In a pump motor, the front ball bearing sits in an iron housing against a shoulder. Something must stop its outer ring from moving back toward the motor when a stopped pump stands under pressure.
- Bearing: 62 mm outside; its end face lies 0.1 mm below the housing's seat.
- Housing: three M5 threads on a 92 mm circle, 120° apart; clear room out to 62 mm radius.
- A 32 mm shaft collar turns in the middle.
- The rotor, 79.2 mm across, is already in place behind when the screws are tightened.
- Push on the ring: about 550 N.
- 4,000 a year.

A flat plate does the job, cut by laser from 3 mm mild steel, tumbled and zinc plated. No forming tool is needed.

The 54 mm hole laps the bearing's outer ring by 4 mm all round and clears the turning collar by 11 mm. The outline is a triangle with 19 mm corners, so the plate reaches furthest out where the screws are. Its sides pass 36.5 mm from the centre, still outside the bearing, and the corners reach 54 mm, inside the room.

The three 5.5 mm holes lie at 46 mm radius and the rotor ends at 39.6 mm, so a long straight key passes it and reaches the screws. Each screw carries about 180 N.

The model, in FreeCAD:

```python
"""Bearing retainer."""

from math import cos, radians, sin

import FreeCAD as App
import Part
from FreeCAD import Vector

BEARING_RELIEF = 54
RETAINER_T = 3
RETAINER_SCREW_R = 46


def polar(radius, angle):
    return Vector(radius * cos(radians(angle)), radius * sin(radians(angle)), 0)


def bolt_circle(radius, count=4, start=45):
    return [polar(radius, start + 360 * i / count) for i in range(count)]


def retainer_screws():
    return bolt_circle(RETAINER_SCREW_R, 3, 90)


def rounded_triangle(radius, corner_r):
    """Triangle with a corner on +y; radius reaches its sharp corners."""
    arcs = []
    for angle in (90, 210, 330):
        centre = polar(radius - 2 * corner_r, angle)
        points = [centre + polar(corner_r, angle + a) for a in (-60, 0, 60)]
        arcs.append(points)

    edges = []
    for i, (start, middle, end) in enumerate(arcs):
        following = arcs[(i + 1) % 3][0]
        edges.append(Part.Arc(start, middle, end).toShape())
        edges.append(Part.LineSegment(end, following).toShape())
    return Part.Face(Part.Wire(edges))


# Its screws lie outside the rotor, where a straight key reaches them
plate = rounded_triangle(RETAINER_SCREW_R + 27, 19)
retainer = plate.extrude(Vector(0, 0, RETAINER_T))
retainer = retainer.cut(Part.makeCylinder(BEARING_RELIEF / 2, RETAINER_T))
for screw in retainer_screws():
    retainer = retainer.cut(Part.makeCylinder(5.5 / 2, RETAINER_T, screw))

result = retainer
Part.show(result)
```
